- Joins an upright mast to the top plate of a truck's frame.
- Datum: the mast's axis on the top plate.
- Mast: square steel tube, 70 mm outside, 3 mm wall. Two stiffening gussets, 10 mm thick, run out 72 mm from its left and right sides.
- Top plate: 15 mm steel with four M10 threads, 72 mm to each side and 25 mm ahead and behind. It has a 50 mm hole on the axis.
- Three cables, 4 to 6 mm thick, come down inside the mast and go on through that hole.
- Room on the top plate: 42 mm behind the axis, 46 mm ahead, 130 mm to each side.
- Load: a person pushes the mast with 300 N at screen height, 0.68 m up.
- The mast must come off for repairs.
- 400 a year.

A push of 300 N at 0.68 m makes 204 N m, and the foot is weakest fore and aft, where there are no gussets and little depth. I use 10 mm S235 plate, laser-cut and welded to the tube and its gussets. Mild steel is enough at these stresses.

- Size is 224 x 80 mm with 8 mm corners. The length gives the gussets their full 72 mm with 5 mm left for the weld. The depth is nearly all the room there is.
- Pushed forward or back, the plate tips on its edge, 65 mm from the far screws. Two screws share 3.1 kN. Each pulls 37 mm out from the tube, which gives under 90 MPa even if only half the plate's depth works.
- Four 11 mm holes take M10 screws, so the mast unbolts from above.
- A 50 mm hole matches the one below and keeps its edge away from the cables.

The part in FreeCAD (millimetres):

```python
"""Mast foot."""

import FreeCAD as App
import Part
from FreeCAD import Vector

CLEAR = {3: 3.4, 4: 4.5, 5: 5.5, 6: 6.6, 8: 9, 10: 11, 12: 13.5}
PLATE = 10
MAST_FOOT = (224, 80)
MAST_SCREWS = [(x, y) for x in (-72, 72) for y in (-25, 25)]


def rounds(points, diameter):
    return [Part.makeCylinder(diameter / 2, PLATE, Vector(x, y, 0)) for x, y in points]


length, width = MAST_FOOT
plate = Part.makeBox(length, width, PLATE, Vector(-length / 2, -width / 2, 0))
corners = [
    e
    for e in plate.Edges
    if abs(e.Vertexes[0].Point.z - e.Vertexes[-1].Point.z) > PLATE / 2
]
plate = plate.makeFillet(8, corners)

result = plate.cut(rounds([(0, 0)], 50) + rounds(MAST_SCREWS, CLEAR[10]))
Part.show(result)
```
